- Carries both legs of a walking toy robot inside its pelvis, and the rocker that makes the legs swing in opposite ways.
- Datum, in mm: the front hip axis at the robot's middle; x sideways, y forward, z up.
- Four hip pins, 4.0 in diameter, two a side, on axes at y 0 and y -18, z 0. Their heads, 6.4 x 1.2, lie inward of |x| 5. They turn ±10 degrees.
- A cap closes the pins' seats from below z 0.
- The pelvis walls lie at |x| 16.6 to 18.4, with slots 7.4 high for the pins' seats.
- Rocker: 3 thick, z 13 to 16, with a 4.72 hole on x 0, y 0. It turns ±7 degrees about z. A 2.3 x 8 tapping screw with an M2.5 washer, driven into its pivot from above, keeps it on.
- A centring spring, 5.5 across and 10 long, lies along x at y -10.5, z 4.4. Fingers of the rocker press on its ends.
- The battery door's nut sits at z 12.3, y -18.6 to -16.6, and must not fall inward; its screw's tip reaches y -15.5.
- Load: 137 N on the rocker's pivot, forward or back.
- 100,000 a year.

Pins, rocker, spring and nut all need holding in one small space, so one ABS moulding does it, drawn straight up from the plane of the pins.

Its underside has half of each pin's seat, 4.12 mm across and 13 mm long, with a wider pocket inward for the heads. The pins are laid in the cap and the frame is screwed down on it, so nothing is threaded through. Two 2.4 mm pegs line up the halves before four screws clamp them.

The rocker turns on a post about 4.6 mm across, which stands on a thicker foot with a shoulder. A fore-and-aft rib braces that foot, because the load acts that way. Where post and rib leave the spring's trough, 137 N x 7.4 mm / 36 mm³ gives 28 MPa.

The spring lies in a trough 5.8 mm wide. Its end walls are slotted so that the rocker's fingers can push the spring from either end. A slotted upright stands 0.9 mm behind the nut and keeps it in its pocket, while the screw's tip has room in the slot. Cheeks at both ends fill the pelvis's slots.

CAD program (build123d, mm):

```python
"""Hip frame, in the whole robot's coordinates: the brief's datum, the front hip axis, lies here at y 4, z 96."""

import math
from functools import cache
from build123d import *

def box(u0, u1, v0, v1):
    return [(u0, v0), (u1, v0), (u1, v1), (u0, v1)]


WALL = 1.8
BOSS_DRAFT = 1
PIN_DRAFT = 0.7
RIB_DRAFT = 0.6
LEFT, RIGHT = -1, 1
PILOT_D = 1.8
CLEAR_D = 2.5
DOOR_SCREW = (0, 108.3)
HIP_Z = 96
FRONT_Y = 4
REAR_Y = -14
HIP_PIN_X = (5, 31)
HIP_PIN_HEAD = (6.4, 1.2)
HIP_HOLE = 4.12
PEG_D = 2.4
ROCKER_Z = 110.5
ROCKER_T = 3
POST_D = 4.6
FRAME_HALF = 18.5
FRAME_D = 7.2
WEB = 1.6
FRAME_SCREWS, FRAME_PEGS = [(side * x, y) for x, y in ((11.4, -4.5), (10, 10.4)) for side in (LEFT, RIGHT)], [(-5, -5), (5, -5)]
SPRING_D = 5.5
SPRING_LENGTH = 10
SPRING_Y = -6.5


def flipped(outline):
    return [(-x, z) for x, z in reversed(outline)]


def with_planes(lofted):
    """The lofted solid, with true planes for those of its faces that are flat."""
    return Solid(Shell([Face(face.outer_wire()) if face.is_planar else face for face in lofted.faces()]))


def inset(outline, by):
    """The outline with each side moved inward."""
    turn = math.copysign(1, sum(a[0] * b[1] - a[1] * b[0] for a, b in zip(outline, outline[1:] + outline[:1])))
    out = []
    for a, b, c in zip(outline[-1:] + outline, outline, outline[1:] + outline[:1]):
        m, n = (Vector(p[1] - q[1], q[0] - p[0]).normalized() * turn for p, q in ((a, b), (b, c)))
        step = (m + n) * (by / (1 + m.dot(n)))
        out.append((b[0] + step.X, b[1] + step.Y))
    return out


def stepped(levels, axis, radius=0.0):
    """A block through outlines at several levels along an axis: {level: outline}. The outlines are (y, z), (x, z) or (x, y)."""
    wires = []
    for level, outline in levels.items():
        face = Face(Wire.make_polygon([(*p[:"xyz".index(axis)], level, *p["xyz".index(axis):]) for p in outline]))
        wires.append((face.fillet_2d(radius, face.vertices()) if radius else face).outer_wire())
    return Solid.make_loft(wires, ruled=True)


def drafted(outline, axis, root, tip, angle=RIB_DRAFT, true_at=None, radius=0.0):
    """A block that narrows by the draft from root to tip; the outline is its true size at the root, or at the level named."""
    rate = math.tan(math.radians(angle)) * math.copysign(1, tip - root)
    return with_planes(stepped({level: inset(outline, rate * (level - (root if true_at is None else true_at))) for level in (root, tip)}, axis, radius))


def post(at, axis, root, tip, d, angle=BOSS_DRAFT):
    """A round boss or core pin, d across at its tip and wider by the draft at its root."""
    k = "xyz".index(axis)
    plane = Plane((*at[:k], root, *at[k:]), z_dir=[math.copysign(i == k, tip - root) for i in range(3)])
    if not angle:
        return Solid.make_cylinder(d / 2, abs(tip - root), plane)
    return Solid.make_cone(d / 2 + abs(tip - root) * math.tan(math.radians(angle)), d / 2, abs(tip - root), plane)


def cored(at, axis, mouth, floor, d):
    """A cored hole, d across at its mouth and narrower by the draft at its floor."""
    return post(at, axis, floor, mouth, d, -PIN_DRAFT)


def turned(profile, axis, arc=360):
    """A solid of revolution: the profile is (place along the axis, radius), and the axis a plane whose x runs along it and whose y is the radius."""
    return Solid.revolve(Face(Wire.make_polygon([axis.from_local_coords(p) for p in profile])), arc, Axis(axis.origin, axis.x_dir))


def capped(profile):
    return [(profile[0][0], 0), *profile, (profile[-1][0], 0)]


def mirrored(shapes):
    return [*shapes, *(s.mirror(Plane.YZ) for s in shapes)]


FRAME_TOP = HIP_Z + WEB
SPRING_Z = FRAME_TOP + SPRING_D / 2 + 0.05


def about_hips(profile, way, past=0.0):
    """Half revolves about both hip axes, above (1) or below (-1) the frame's parting; the profile is the right half."""
    return [turned(capped([*flipped(profile), *profile]), Plane((0, y, HIP_Z - way * past), x_dir=(1, 0, 0), z_dir=(0, 0, way)), 180) for y in (REAR_Y, FRONT_Y)]


def hip_bearings(way):
    """The pins' seats, with a pocket between them that keeps their heads."""
    head, r, face = HIP_PIN_HEAD[0] / 2 + 0.2, HIP_HOLE / 2, HIP_PIN_X[0] + 0.1
    return about_hips([(face - 0.05, head), (face, r + 0.2), (face + 0.2, r), (FRAME_HALF - 0.3, r), (FRAME_HALF + 0.2, r + 0.5)], way)


def frame_half(way):
    """What the hip frame and its cap share: two half tubes, the web with its ears, cheeks that fill the pelvis's slots, and ribs that stop against its walls."""
    half, bulge, face = FRAME_D / 2, HIP_PIN_HEAD[0] / 2 + 1.6, HIP_PIN_X[0] + 1.6
    rising = lambda outline, height, radius=0.0: drafted(outline, "z", HIP_Z, HIP_Z + way * height, radius=radius)
    x, y = FRAME_SCREWS[-1]
    return [*about_hips([(face, bulge), (face + 0.1, half), (FRAME_HALF - 0.05, half), (FRAME_HALF, 0.8)], way), rising(box(-FRAME_HALF + 0.5, FRAME_HALF - 0.5, REAR_Y, FRONT_Y), WEB),
            *mirrored([rising(box(x - 2.9, x + 2.9, FRONT_Y, y + 2.9), WEB, 2), rising(box(16.4, FRAME_HALF - 0.1, REAR_Y, FRONT_Y), half - 0.05), rising(box(15, 16.5, -8.5, 2), half + 1.5)])]


def frame_holes(d):
    return [post(at, "z", HIP_Z - WEB - 0.2, HIP_Z + WEB + 0.2, d, 0) for at in FRAME_SCREWS]


@cache
def make_hip_frame():
    under, seat, trough = ROCKER_Z - ROCKER_T / 2, SPRING_LENGTH / 2, SPRING_D / 2 + 0.15
    with BuildPart() as frame:
        add(frame_half(1))
        add(drafted(box(-seat - 1.8, seat + 1.8, REAR_Y + 2, SPRING_Y + trough + 1.3), "z", HIP_Z + 0.5, SPRING_Z + SPRING_D / 2))
        add([post((0, FRONT_Y), "z", HIP_Z + 0.5, under, POST_D + WALL), post((0, FRONT_Y), "z", under, ROCKER_Z + ROCKER_T / 2 + 0.2, POST_D - 0.06, RIB_DRAFT),
             drafted(box(-0.7, 0.7, SPRING_Y + trough + 0.7, FRONT_Y + 4.5), "z", HIP_Z + 0.5, under - 1, true_at=SPRING_Z)])
        # A fork behind the door's nut keeps it in its pocket
        add(drafted(box(-3.3, 3.3, REAR_Y + 2.2, REAR_Y + 4.4), "z", SPRING_Z, DOOR_SCREW[1] + 1.2, true_at=SPRING_Z + SPRING_D / 2))
        add(drafted(box(-1.6, 1.6, REAR_Y, REAR_Y + 5), "z", DOOR_SCREW[1] + 2, DOOR_SCREW[1] - 1.6), mode=Mode.SUBTRACT)
        add([drafted(box(-seat, seat, SPRING_Y - trough, SPRING_Y + trough), "z", 108, FRAME_TOP, true_at=FRAME_TOP), drafted(box(-seat - 3, seat + 3, SPRING_Y - 1.8, SPRING_Y + 1.8), "z", 108, FRAME_TOP, true_at=FRAME_TOP),
             cored((0, FRONT_Y), "z", ROCKER_Z + ROCKER_T, HIP_Z + 6, PILOT_D + 0.06), *hip_bearings(1), *frame_holes(CLEAR_D)], mode=Mode.SUBTRACT)
        add([shape for at in FRAME_PEGS for shape in (post(at, "z", HIP_Z, HIP_Z - WEB, PEG_D, 0), post(at, "z", HIP_Z - WEB, HIP_Z - WEB - 0.5, PEG_D - 1, 45))])
    return frame.part


result = make_hip_frame()
```
